We need 600,000 phase contacts a year for a 32 A industrial plug. Each one plugs into a sprung socket tube and also clamps its own core.

Take the seat in the plug's front body as datum. Forward of it runs a guide bore 14 mm long, 6.4 mm wide at the seat and 6.1 at the far end. Beyond that, 45 mm of 6 mm contact must stand free. Behind the seat is an insulating pocket 16.2 mm deep and 10.2 mm in diameter at its narrowest. The core, 2.5 to 10 mm² and stripped about 13 mm, enters centrally through a 5.2 mm hole in the pocket's end.

Two M4 x 0.7 screws with 6 mm heads clamp the core from one side, at 0.8 N·m. Their heads run in a channel beside the pocket. In the worst case one pin takes the plug's whole 150 N, pushing or pulling.

One piece of brass from core to contact avoids a joint that could heat up. Free-cutting C360 suits turning from bar, with the cross holes drilled and tapped afterwards. The 6 mm contact carries 32 / 28.3 = 1.1 A/mm².

The barrel is 10 mm in diameter and 16 mm long, so it has at least 0.2 mm of play in the pocket both ways. Its shoulder takes the pull: between the 6.4 mm hole and the edge chamfer it bears on 31 mm², or 150 / 31 = 4.8 MPa. The shank is 14 + 45 = 59 mm long, with a 1.8 mm radius at the tip to lead it into the tube.

The core's bore is 5 mm wide and 13.5 mm deep, countersunk to catch strands. The screws sit 5.5 and 12.5 mm behind the shoulder, which leaves 1 mm between their heads. The price is a 2.5 mm wall, only 0.6 diameters of thread, so the tightening torque must be tested.

The model, in CadQuery:

```python
"""Phase pin."""

import cadquery as cq

PHASE_D = 6
PIN_L = 45
TIP_R = 1.8
POST_END = 14
BARREL_D, BARREL_L, CHAMFER = 10, 16, 0.5
WIRE_BORE, WIRE_DEPTH = 5, 13.5
SCREW_D = 4
SCREWS_AT = (5.5, 12.5)
SHANK_L = PIN_L + POST_END


diameter = PHASE_D

barrel = BARREL_D / 2
pin = (
    cq.Workplane("XZ")
    .moveTo(0, -BARREL_L)
    .lineTo(barrel - CHAMFER, -BARREL_L)
    .lineTo(barrel, -BARREL_L + CHAMFER)
    .lineTo(barrel, -CHAMFER)
    .lineTo(barrel - CHAMFER, 0)
    .lineTo(diameter / 2, 0)
    .lineTo(diameter / 2, SHANK_L - TIP_R)
    .tangentArcPoint((diameter / 2 - TIP_R, SHANK_L), relative=False)
    .lineTo(0, SHANK_L)
    .close()
    .revolve(360, (0, 0, 0), (0, 1, 0))
    .faces("<Z")
    .workplane()
    .cskHole(WIRE_BORE, WIRE_BORE + 2 * CHAMFER, 90, WIRE_DEPTH)
    .copyWorkplane(cq.Workplane("YZ", origin=(barrel, 0, 0)))
    .pushPoints([(0, -depth) for depth in SCREWS_AT])
    .hole(SCREW_D, barrel)
)

result = pin
```
